Eighty a year of the piece that rests on a finger's first segment and passes an exoskeleton's push and pull to it. Measure from the drive link's lower pivot: x to the fingertip, z away from the finger, mm.

It slides 10 forward along an aluminium rail, 9 wide, from z −9.5 to −7, with a round tip at x 40.5 and a 3.2 slot from x 13 to 39. Behind x 10.3 the rail widens to 12. An M3 screw with its head on the rail clamps it; with the part set back, that screw is at x 14.5.

The finger's axis is at z −31.5; fingers are 16 to 20 across, with neighbours 23 away. A 9 wide strap passes both sides at x 27.5. There an M3 tensioning screw turns on the spot, its tip at z −14.5, held by a 6 x 0.8 washer at z −12.8 and braked by a 3 x 1 O-ring under the rail. A guide blade, 5.6 x 2.9, dips to z −20.7 at x 21.1. The finger may pull with 60 N. Skin and sweat.

Rail, screw, washer, O-ring and blade all meet inside a body that must clear its neighbours at 23 mm pitch. Sintered PA12 can hold these crossing pockets without a mould.

The body is 17.6 mm wide, which leaves 5.4 mm to the next one. The rail lies in an open groove 9.6 mm wide, flush with the cuff's top, and the clamp screw goes into a brass insert. Below, a bore of 10.5 mm radius takes a 1 mm foam liner.

The body is hollowed out to save weight, but a cross web 8.4 mm long stays under the tensioning screw. It seats the tip at z −14.5 and has a countersunk seat for the O-ring. The washer goes in through a slot from the side, which the strap then covers. A cut-out with 0.2 mm of play at each end lets the blade through. Between it and the washer's slot only a skin 0.1 mm thick would remain, which cannot be sintered soundly, so a window of 3.5 x 1.4 mm joins the two openings. Flats locate the strap, whose 60 N levers 60 x 17/4 = 255 N into the clamp screw's insert; that needs a test.

The model, in FreeCAD:

```python
"""Cuff. Slides under the rail, X to the fingertip and Z up; a screw through the rail's slot locks it."""

import math
import FreeCAD as App
import Part
from FreeCAD import Vector

insert_l = 4
nut_d = 4
play = 0.2
rail_top, rail_t, rail_w, rail_tip = -7, 2.5, 9, 40.5
rail_low, rail_slot = rail_top - rail_t, 3.2
cuff_rear, cuff_nose, cuff_low, cuff_belly, cuff_top_w, cuff_w = 10.5, 43, -24.5, -15, 12, 17.6
finger_y = -31.5
cuff_r = 10.5
cuff_screw = 14.5
channel_low, channel_tops, well_w, well_l = (6, -19.3), [(4.6, -16.8), (3.8, -12.6)], 6, 19  # hollows that lighten the cuff
knob_x = 27.5
knob_seat, web_l, web_low = -14.5, 8.4, -16  # the screw's tip stands in a cross web of the cuff
retainer_d, retainer_t, retainer_z = 6, 0.8, -12.8  # keeps the screw in the cuff
drag_seat = (4.6, 1.4)
blade_x, blade_size = knob_x - 6.4, (5.6, 2.9, 14.7)  # the guide blade: keeps the strap's carrier, which the screw lifts, from turning, and fills the depth of the rail's slot at every lift
strap_w = 9


def lean(length, angle):
    """A step of that length along Y, turned anticlockwise by angle."""
    return App.Rotation(Vector(0, 0, 1), angle).multVec(Vector(0, length, 0))


def runs(wheels):
    """The straight runs of a band over wheels (centre, radius); a negative radius turns to the right."""
    result = []
    for (a, ra), (b, rb) in zip(wheels, wheels[1:]):
        a, b = Vector(a[0], a[1], 0), Vector(b[0], b[1], 0)
        span = b - a
        course = math.degrees(math.atan2(span.y, span.x) - math.asin((rb - ra) / span.Length))
        result.append((a - lean(ra, course), b - lean(rb, course), course))
    return result


def wrap(before, after, radius):
    """How far a band turns on a wheel between two headings."""
    return (after - before) % 360 if radius > 0 else -((before - after) % 360)


def trace(wheels):
    """Lines and arcs of a band over wheels."""
    straight = runs(wheels)
    edges = [Part.LineSegment(straight[0][0], straight[0][1]).toShape()]
    for (centre, radius), (_, p, before), (q, end, after) in zip(wheels[1:], straight, straight[1:]):
        if radius:
            middle = Vector(centre[0], centre[1], 0) - lean(radius, before + wrap(before, after, radius) / 2)
            edges.append(Part.Arc(p, middle, q).toShape())
        edges.append(Part.LineSegment(q, end).toShape())
    return edges


def outline(*wheels):
    """The face inside a band that runs anticlockwise round the wheels."""
    return Part.Face(Part.Wire(trace([*wheels, *wheels[:2]])[1:]))


def slab(xs, ys, zs):
    """A block between two values on each axis."""
    return Part.makeBox(xs[1] - xs[0], ys[1] - ys[0], zs[1] - zs[0], Vector(xs[0], ys[0], zs[0]))


def side_view(x):
    """The plane at x, with the cuff's y and z as its axes."""
    return App.Placement(Vector(x, 0, 0), App.Rotation(Vector(1, 1, 1), 120))


sections = []
for z, width, nose in ((cuff_low, cuff_w, cuff_nose), (cuff_belly, cuff_w - 1.2, cuff_nose - 0.3), (rail_top, cuff_top_w, cuff_nose - 1.2)):
    edge, r = width / 2, width * 0.42
    section = outline(((cuff_rear + 2, 2 - edge), 2), ((nose - r, r - edge), r), ((nose - r, edge - r), r), ((cuff_rear + 2, edge - 2), 2))
    sections.append(section.translated(Vector(0, 0, z)).OuterWire)
cuff = Part.makeLoft(sections, True, False)

# flats for the strap
start = knob_x - strap_w / 2 - 0.3
top, low = cuff_top_w / 2 - 0.15, cuff_w / 2 - 0.15
for side in (1, -1):
    points = [(top, rail_top), (low, cuff_low + 2.5), (low, cuff_low), (cuff_w, cuff_low), (cuff_w, rail_top), (top, rail_top)]
    flat = Part.Face(Part.makePolygon([Vector(start, side * y, z) for y, z in points]))
    cuff = cuff.cut(flat.extrude(Vector(strap_w + 0.6, 0, 0)))

r = (rail_w + 3 * play) / 2
rail = outline(((2 * play + r, 0), r), ((rail_tip + 2 * play - r, 0), r))
rail.translate(Vector(0, 0, rail_low))
cuff = cuff.cut(rail.extrude(Vector(0, 0, rail_t + 2 * play)))
cuff = cuff.cut(Part.makeCylinder(cuff_r, 50, Vector(50, 0, finger_y), Vector(-1, 0, 0)))

low_w, low = channel_low
channels = []
for start, (top_w, top) in zip((0, knob_x - well_l / 2), channel_tops):
    channel = outline(((-low_w, low), 0.6), ((low_w, low), 0.6), ((top_w, top), 1.5), ((-top_w, top), 1.5))
    channel = channel.transformed(side_view(start).toMatrix())
    channels.append(channel.extrude(Vector(knob_x + well_l / 2 - start, 0, 0)))
cuff = cuff.cut(channels[0].fuse(channels[1]).removeSplitter())

r = well_w / 2
well = outline(((knob_x - well_l / 2 + r, 0), r), ((knob_x + well_l / 2 - r, 0), r))
well.translate(Vector(0, 0, rail_low))
cuff = cuff.cut(well.extrude(Vector(0, 0, top - rail_low)))

cuff = cuff.fuse(slab((knob_x - web_l / 2, knob_x + web_l / 2), (-low_w, low_w), (web_low, rail_low - 0.05)))
seat_r, seat_depth = drag_seat[0] / 2, drag_seat[1]
cuff = cuff.cut(Part.makeCone(seat_r, seat_r + play, play, Vector(knob_x, 0, rail_low - play)))
cuff = cuff.cut(Part.makeCylinder(seat_r, seat_depth, Vector(knob_x, 0, rail_low - seat_depth)))
cuff = cuff.cut(Part.makeCylinder(rail_slot / 2, rail_low - knob_seat, Vector(knob_x, 0, knob_seat)))

# way for the guide blade, which ends short of the liner
way_l, way_w = blade_size[0] + 2 * play, blade_size[1] + 3 * play
way = slab((blade_x - way_l / 2, blade_x + way_l / 2), (-way_w / 2, way_w / 2), (cuff_low, rail_low))
# the retainer goes in from the side, under the strap
slot_l, slot_t = retainer_d + 3 * play, retainer_t + 3 * play
slot_z = retainer_z + retainer_t / 2
slot_zs = (slot_z - slot_t / 2, slot_z + slot_t / 2)
retainer = slab((knob_x - slot_l / 2, knob_x + slot_l / 2), (-cuff_w / 2, cuff_w / 2), slot_zs)
# a window joins this slot to the blade's way, where a 0.1 skin would remain
window_x = knob_x - retainer_d / 2
window = slab((window_x - 1, window_x + 1), (-way_w / 2, way_w / 2), slot_zs)
cuff = cuff.cut(way.multiFuse([retainer, window]).removeSplitter())

insert_depth = insert_l + 0.8
cuff = cuff.cut(Part.makeCylinder(nut_d / 2, insert_depth, Vector(cuff_screw, 0, rail_low - insert_depth)))

result = cuff
Part.show(result)
```
